- Holds a fuel cell down on its rubber mat inside a drone's fuselage, and comes off when the cell is lifted out.
- The cell is 396 mm wide. Across its top runs a groove 50 mm wide, with 8 mm radii in the corners of its floor. With the mat squeezed by 0.8 mm, that floor is level with the tops of the longerons on both sides. Before it is strapped, the cell can be shifted 2 mm fore and aft.
- Longerons: 25.4 mm square tubes, 440 mm apart between centres, each with an M5 thread through both walls on its centre line, in line with the groove.
- Full, the cell weighs 697 N. At -1.5 g it pushes up with 1,045 N, spread over some 372 mm.
- Some petrol vapour is possible.
- Eighteen a year.

Groove floor and longeron tops are level, so a straight flat bar does the job without a bend. It rests on both longerons and presses the cell into its mat.

Bending sets the section. With 1,045 N from below, the middle sees 522 x (220 - 93) = 66 N m. A bar of 32 x 9.53 mm with rounded edges has 481 mm³, so the stress is 138 MPa, half the yield of 6061-T6. In 6.35 mm plate it would be over 300 MPa and the bar would stay bent.

The width of 32 mm leaves 9 mm to each wall of the groove, but the floor is flat over only 34 mm, and the bar, between its rounded edges, over 30 mm. That leaves 2 mm on each side before the bar rides up on a radius, so the moulded cell is shifted until its groove lies centred under the bar, and only then are the screws tightened. The bar is 465 mm long, to the longerons' outer faces, with 5 mm corners and a 5.5 mm hole at each end. Two screws release the cell.

It is laser-cut with its holes. The cut leaves sharp edges that may carry burrs, which would chafe the plastic cell until it leaks petrol. So the bar's outline is then rounded to 1 mm on both faces, as it may be fitted either way up, and its holes are deburred.

CAD program (FreeCAD, mm):

```python
"""Cell strap."""

import FreeCAD as App
import Part
from FreeCAD import Vector

CLEAR = {3: 3.4, 4: 4.5, 5: 5.5, 6: 6.6, 8: 9, 10: 11, 12: 13.5, 16: 17.5}  # clearance holes
HEAVY = 9.53
LONGERON = 25.4
LONGERON_Y = 220
STRAP_WIDTH = 32

length = 2 * LONGERON_Y + LONGERON
strap = Part.makeBox(STRAP_WIDTH, length, HEAVY, Vector(-STRAP_WIDTH / 2, -length / 2, -HEAVY / 2))
strap = strap.makeFillet(5, [e for e in strap.Edges if abs(e.CenterOfMass.z) < 0.01])

holes = [
    Part.makeCylinder(CLEAR[5] / 2, HEAVY + 2, Vector(0, y, -HEAVY / 2 - 1))
    for y in (-LONGERON_Y, LONGERON_Y)
]
strap = strap.cut(holes)

long_edges = [e for e in strap.Edges if e.BoundBox.YLength > LONGERON_Y]
strap = strap.makeFillet(1, long_edges)  # spares the plastic cell; it runs on round the corners and ends

result = strap
Part.show(result)
```
